Under the seam between a boat's nose cowl and its opening port cover lies a landing that both rest on. Datum: x aft from the seam, y to port from the centre plane, z down from the cover's flat top, in mm.
- Cover's outer line at the seam: flat to y 920, a 60 mm radius, a slope falling 1.125 per mm, then upright at y 1,036. The side runs outward 7° going aft.
- The landing's face lies 6 below top and slope, and 4 inside the side.
- Seal: x 7 to 16.
- Cowl screws, M6: x -18 at y 490 and 690; on the side, x -27, z 259. No access behind.
- Latch at x 45, z 259: its cam reaches forward to x 7, bearing 8 inside the side's outer face.
- Support: a spine's side at y 80, and a 4 mm rib at x 0, 10 below the top.
- Seal force 40 N per metre; salt spray.
- 20 a year.

The landing has to follow three flats of the body, so it is one strip of 4 mm 5052, cut by laser, bent twice, welded to spine and rib and then powder-coated. Four millimetres fills the space between the landing's face and the rib, and gives the latch the thickness it expects.

The strip is 76 mm wide, from x -54 to 22. The forward part takes the cowl's screws; the aft part carries the seal and leaves the latch cam 15 mm of overlap. The upper bend has a 50 mm inside radius, concentric with the cover's 60 mm, so the seal's gap stays even round the corner. The lower bend is 6 mm, and the upright leg follows the side's 7°.

It ends 321 mm below the top, well past the latch. Three 8.7 mm holes take pressed-in M6 nuts, since nobody can hold a nut behind it.

The part in CadQuery (millimetres):

```python
"""Front hoop port, drawn in the boat's coordinates: x runs aft from the bow, with the seam at 1304; y runs to starboard, so port is negative;
z runs up, with the cover's flat top at 1256."""

import math
import cadquery as cq

CLINCH_HOLE = 8.7  # M6 self-clinching nut
TOP, TOP_HALF, TOP_R = 1256, 920, 60
BEAM, KNEE = 1112, 1040
FLARE_X, FLARE = 1920, 7  # ahead of this the skirts turn in
SKIRT_T = 4
SKIN_T = 2
FITTING_Z = 997  # latches, handles and skirt screws
COWL_SCREWS = (1024, 1277)
COWL_TOP_SCREWS = [(1286, y) for y in (490, 690)]
HOOP_T = 4
HOOP_LOW = 935
SEAL_GAP = 4
HOOP_INSET = SKIN_T + SEAL_GAP
FRONT_HOOP = (1250, 1326)
SPINE_SECTION = (160, 40, 5)
SLOPE = (TOP - KNEE) / (BEAM - TOP_HALF)
TURN_IN = math.tan(math.radians(FLARE))


def breadth(x, inset=0):
    """Half breadth of the skirts."""
    return BEAM - (FLARE_X - x) * TURN_IN - inset * math.hypot(1, TURN_IN)


def slope_z(y, inset=0):
    return TOP - (y - TOP_HALF) * SLOPE - inset * math.hypot(1, SLOPE)


def slope_y(z, inset=0):
    return TOP_HALF + (TOP - z - inset * math.hypot(1, SLOPE)) / SLOPE


def set_back(edge, far, hinge, distance):
    """The edge of a flat, moved towards its far edge to make room for a bend."""
    return [p + (q - p) * (distance / (q - p).cross(hinge).Length) for p, q in zip(edge, far)]


def fold(thickness, lines, radii):
    """Sheet metal. The flats lie between successive lines, drawn to sharp corners on the outer face;
    radii are the inside radii of the bends between them."""
    flats = [[one, other] for one, other in zip(lines, lines[1:])]
    normals = [(b - a).cross(c - a).normalized() for (a, b), (c, _) in flats]
    solids = []

    for k, radius in enumerate(radii):
        start, end = lines[k + 1]
        hinge = (end - start).normalized()
        angle = normals[k].getAngle(normals[k + 1])
        face_radius = radius + thickness
        setback = face_radius * math.tan(angle / 2)
        before = set_back(flats[k][1], flats[k][0], hinge, setback)
        after = set_back(flats[k + 1][0], flats[k + 1][1], hinge, setback)
        flats[k][1], flats[k + 1][0] = before, after

        # the bend runs only where both flats reach it
        low = max(before[0].dot(hinge), after[0].dot(hinge))
        high = min(before[1].dot(hinge), after[1].dot(hinge))
        origin = before[0] + hinge * (low - before[0].dot(hinge))
        bend = (
            cq.Workplane(cq.Plane(origin, hinge, hinge.cross(normals[k])))
            .rect(high - low, thickness, centered=False)
            .revolve(math.degrees(angle), (0, face_radius), (1, face_radius))
        )
        solids.append(bend.val())

    for (one, other), normal in zip(flats, normals):
        outline = cq.Wire.makePolygon([*one, *other[::-1]], close=True)
        solids.append(cq.Solid.extrudeLinear(outline, [], normal * thickness))

    return cq.Workplane(obj=solids[0].fuse(*solids[1:], tol=1e-4).clean())


side = -1

# Half a landing under a seam of the covers, from the spine down behind the skirt
top = TOP - HOOP_INSET
inner = [cq.Vector(x, side * SPINE_SECTION[0] / 2, top) for x in FRONT_HOOP]
crown = [cq.Vector(x, side * slope_y(top, HOOP_INSET), top) for x in FRONT_HOOP]
knee = [
    cq.Vector(x, side * breadth(x, SKIRT_T), slope_z(breadth(x, SKIRT_T), HOOP_INSET))
    for x in FRONT_HOOP
]
foot = [cq.Vector(p.x, p.y, HOOP_LOW) for p in knee]
landing = fold(HOOP_T, [inner, crown, knee, foot], [TOP_R - HOOP_INSET - HOOP_T, 6])

# Clinch nut holes, through the skirt flange and the top
x = COWL_SCREWS[1]
on_skirt = cq.Plane(
    origin=(x, side * breadth(x), FITTING_Z),
    xDir=(1, side * TURN_IN, 0),
    normal=(-TURN_IN, side, 0),
)
skirt_hole = cq.Workplane(on_skirt).circle(CLINCH_HOLE / 2).extrude(-12)
top_holes = (
    cq.Workplane("XY", origin=(0, 0, TOP))
    .pushPoints([(x, side * y) for x, y in COWL_TOP_SCREWS])
    .circle(CLINCH_HOLE / 2)
    .extrude(-12)
)

result = landing.cut(skirt_hole).cut(top_holes)
```
